An air cylinder tips a robot's gripper through a quarter turn. A short link joins the cylinder's rod end to a crank on the gripper; it is the piece wanted here, 150 times a year.

Datum: the pin at the rod end.

- The crank's pin is 68 mm away. Both pins are 10 mm thick, fixed in their neighbours and parallel.
- Dry bushes, 10 mm bore, 12 mm outside and 10 mm long, are to be pressed into the link.
- At the rod end the link works in a slot 10.4 mm wide, whose floor is 12 mm from the pin's axis.
- Between the pins there is room for 13.3 mm to either side of the line that joins their axes. As the gripper tips, its hinge pin comes that near on one side, and the floor of a groove in the rod end's guide on the other.
- Force along the link: up to 2.5 kN, push and pull, at every tip.
- It swings about a quarter turn on the crank's pin, roughly once a minute each way, without lubrication.

The slot settles most of the section. At 10 mm thick the link has 0.4 mm of side play and supports the bushes over their whole length. End radii of 11 mm clear the slot's floor by 1 mm and leave 5 mm of metal round each 12 mm bore.

Across an eye the section is (22 − 12) × 10 = 100 mm², so 2.5 kN gives 25 MPa. Mild steel S235 carries that easily in both directions and keeps a firm grip on the pressed bushes. The bar between the eyes keeps the full 22 mm width, since taking it down to 12 mm would save only about 40 g. Its 11 mm to either side clear the hinge pin and the guide by 2.3 mm.

The outline is milled from bar. Both bores are reamed in the same set-up, because bushes that aren't parallel would bear on their edges and wear. Zinc protects the outside, and the bores are masked so that the press fit keeps its size.

The part in CadQuery (millimetres):

```python
"""Wrist link."""

import cadquery as cq

LINK_L = 68
LINK_T = 10
LINK_R = 11
PIN_D = 10

link = (
    cq.Workplane("XY")
    .center(LINK_L / 2, 0)
    .slot2D(LINK_L + 2 * LINK_R, 2 * LINK_R)
    .pushPoints([(-LINK_L / 2, 0), (LINK_L / 2, 0)])
    .circle(PIN_D / 2 + 1)
    .extrude(LINK_T / 2, both=True)
)

result = link
```
